- Drives a toothed belt from a small servo motor in a robot's wrist. There are two such drives in each robot, so 800 pulleys a year.
- Belt: HTD 5M, 9 mm wide. The driven pulley has 20 teeth, and the ratio is one to one.
- Datum: the collar of the motor shaft. The belt's middle runs at 16.75.
- Shaft: 14 mm, 21.5 long, with a 5 x 5 x 16 key and an M4 thread in its end. A washer 18 across goes under the screw.
- The driven pulley has a single flange, on the belt's outer side.
- The belt is slipped on from the shaft's free end.
- Up to 3.8 N m for short times, and 5,060 rpm.
- Dry room behind a cover. Little weight is wanted so far out on the arm.

A ratio of one to one sets 20 teeth, with a tip diameter of 30.69. The belt pulls with 3.8 / 0.0159 = 239 N, and the key presses on the hub with about 25 MPa. Aluminium 6061-T6 carries both and is light.

The pulley is turned, the belt grooves are cut, and the keyway is broached right through.

A hub 24 across and 10 long brings the belt out to its plane. Then comes one flange of 35, 1.5 thick, and 10.5 of teeth, whose middle is at 16.75. The flange is on the motor's side. With the driven pulley's flange on the other side, the belt is held both ways, yet it still slips on from the free end.

The whole is 22 long on a shaft of 21.5. So the end washer presses on the pulley, not on the shaft, and clamps it against the collar. Between keyway and belt groove at least 3.5 mm of metal remains.

CAD program (build123d, mm):

```python
"""Wrist drive pulley."""

import math
from typing import NamedTuple
from build123d import *

LEAD = 0.5  # lead-in chamfer of seats, spigots and shaft ends
PITCH = {2: 0.4, 3: 0.5, 4: 0.7, 5: 0.8, 6: 1, 8: 1.25, 10: 1.5, 12: 1.75}
DRILL_POINT = 0.3  # x d, at 118 degrees


class Holes(NamedTuple):
    """A pattern of holes that enter a face. kind: drilled, tapped or reamed; sink: diameter and depth of a counterbore."""
    face: Plane
    at: list
    d: float
    depth: float
    kind: str = "drilled"
    blind: bool = False
    sink: tuple = ()

    @property
    def drill(self):
        return round(self.d - PITCH[self.d], 2) if self.kind == "tapped" else round(self.d - 0.2, 1) if self.kind == "reamed" else self.d

    @property
    def drill_depth(self):
        return self.depth + self.blind * {"tapped": 2 * PITCH.get(self.d, 0), "reamed": 1.5, "drilled": 0}[self.kind]

    def seats(self, lift=0):
        """Where the screw heads bear."""
        return [self.face.location * Pos(x, y, lift - (self.sink[1] if self.sink else 0)) for x, y in self.at]

    def threads(self):
        spot = lambda x, y, z: [round(v, 3) for v in self.face.from_local_coords((x, y, z))]
        return [{"male": False, "d": self.d, "pitch": PITCH[self.d], "from": spot(x, y, 0), "to": spot(x, y, -self.depth)} for x, y in self.at]


class Round(NamedTuple):
    """A turned shape along z from start: (diameter, z where it ends) outside and inside."""
    start: float
    outside: list
    inside: list = []
    edge: float = LEAD
    plain: float = 0  # a bore that stays as drilled or drawn

    @property
    def end(self):
        return self.outside[-1][1]

    def side(self, way):
        """The outer (1) or inner (-1) contour as (r, z), with its exposed corners chamfered."""
        steps, points, low = self.outside if way > 0 else self.inside, [], self.start
        for k, (d, high) in enumerate(steps):
            rise = [way * (d - steps[i][0]) / 2 if 0 <= i < len(steps) else d for i in (k - 1, k + 1)]
            a, b = (self.edge if h > self.edge and d != self.plain else 0 for h in rise)
            points += [(d / 2 - way * a, low)] * bool(a) + [(d / 2, low + a), (d / 2, high - b)] + [(d / 2 - way * b, high)] * bool(b)
            low = high
        return points or [(0, self.start), (0, self.end)]


def facing(way, x=0, y=0, z=0):
    """The plane through a point that looks along an axis; on upright faces its y points up."""
    out = [(1 if way[0] == "+" else -1) * (way[1] == a) for a in "XYZ"]
    return Plane((x, y, z), x_dir=(1, 0, 0) if out[2] else (-out[1], out[0], 0), z_dir=out)


def polar(r, angle):
    return r * math.cos(math.radians(angle)), r * math.sin(math.radians(angle))


def ring(circle, count, first=0):
    return [polar(circle / 2, first + 360 * k / count) for k in range(count)]


def oblong(x0, x1, y0, y1, r=0):
    return [(x0, y0, r), (x1, y0, r), (x1, y1, r), (x0, y1, r)]


def tapped(face, at, size, depth, blind=True):
    return Holes(face, at, size, depth, "tapped", blind)


def outline(corners, plane=Plane.XY):
    """A sketch through corners (x, y) or (x, y, radius)."""
    turning = sum(a[0] * b[1] - b[0] * a[1] for a, b in zip(corners, [*corners[1:], corners[0]]))
    with BuildSketch(plane, mode=Mode.PRIVATE) as sketch:
        Polygon(*[c[:2] for c in corners[::1 if turning > 0 else -1]], align=None)
        for x, y, r in (c for c in corners if len(c) > 2 and c[2]):
            fillet(sketch.vertices().sort_by_distance((x, y, 0))[0], r)
    return sketch.sketch


def revolved(profile, plane=Plane.XY, mode=Mode.ADD):
    """Revolves corners (r, z) about the plane's normal."""
    revolve(outline(profile, Plane(plane.origin, plane.x_dir, -plane.y_dir)), Axis(plane.origin, plane.z_dir), mode=mode)


def turned(shape, plane=Plane.XY):
    revolved(shape.side(1) + shape.side(-1)[::-1], plane)


def drilled(*patterns):
    for h in patterns:
        profile = [(0, 0), (h.sink[0] / 2, 0), (h.sink[0] / 2, -h.sink[1]), (h.d / 2, -h.sink[1])] if h.sink else [(0, 0), (h.d / 2, 0)]
        profile += [(h.d / 2, -h.depth)]
        if h.drill_depth > h.depth:
            profile += [(h.drill / 2, -h.depth), (h.drill / 2, -h.drill_depth)]
        with BuildPart(mode=Mode.PRIVATE) as hole:
            revolved(profile + [(0, -h.drill_depth - h.blind * DRILL_POINT * h.drill)])
        with Locations(*[h.face.location * Pos(x, y) for x, y in h.at]):
            add(hole.part, mode=Mode.SUBTRACT)


class Motor(NamedTuple):
    frame: float
    length: float  # without the encoder cap
    cap: float
    flange: float
    pilot: tuple  # diameter, height
    circle: float
    screw: int
    shaft: tuple  # diameter, end of its collar, tip
    key: tuple  # width, length (DIN 6885 A)
    end_screw: int

    @property
    def bolts(self):
        return ring(self.circle, 4, 45)

    @property
    def end_thread(self):
        return tapped(facing("-Z", z=-self.shaft[2]), [(0, 0)], self.end_screw, 3 * self.end_screw)

    @property
    def sockets(self):
        """Power with brake, and encoder."""
        return facing("-Y", y=-self.frame / 2 - 12, z=self.length - 0.46 * self.frame), facing("-Y", y=-self.frame / 2, z=self.length + self.cap - 17)


SMALL = Motor(60, 100, 19, 7, (50, 3), 70, 5, (14, 3.5, 25), (5, 16), 4)
KEY_DEPTH = {5: (3, 2.3), 6: (3.5, 2.8)}  # DIN 6885: in the shaft, in the hub


def keyway(d, width, low, high):
    extrude(outline(oblong(0, d / 2 + KEY_DEPTH[width][1], -width / 2, width / 2), Plane.XY.offset(low)), high - low, mode=Mode.SUBTRACT)


PULLEY_KEY = (5, 10)
BELT_PITCH = 5
BELT_LAND = 0.57
BELT_TOOTH_IN = 1.1
WRIST_TEETH, J4_TEETH = 20, 36


def pitch_radius(teeth):
    return teeth * BELT_PITCH / (2 * math.pi)


PULLEY_GROOVE, PULLEY_FACE = 3.3, 10.5
WRIST_TIP, J4_TIP = (round(2 * (pitch_radius(n) - BELT_LAND), 2) for n in (WRIST_TEETH, J4_TEETH))
WRIST_MOTOR_PULLEY = Round(0, [(24, 10), (35, 11.5), (WRIST_TIP, 22)], [(SMALL.shaft[0], 22)], 0.3)


def toothed_span(blank):
    high = next(z for d, z in blank.outside if d in (WRIST_TIP, J4_TIP))
    return high - PULLEY_FACE, high


blank = WRIST_MOTOR_PULLEY
teeth = WRIST_TEETH
holes = None

with BuildPart() as pulley:
    turned(blank)
    with BuildSketch(Plane.XY.offset(toothed_span(blank)[0])):
        with PolarLocations(pitch_radius(teeth) - BELT_TOOTH_IN + 1, teeth):
            SlotCenterToCenter(2, PULLEY_GROOVE)
    extrude(amount=PULLEY_FACE, mode=Mode.SUBTRACT)
    if holes:
        drilled(holes)
    else:
        keyway(blank.inside[0][0], PULLEY_KEY[0], 0, blank.inside[0][1])

result = pulley.part
```
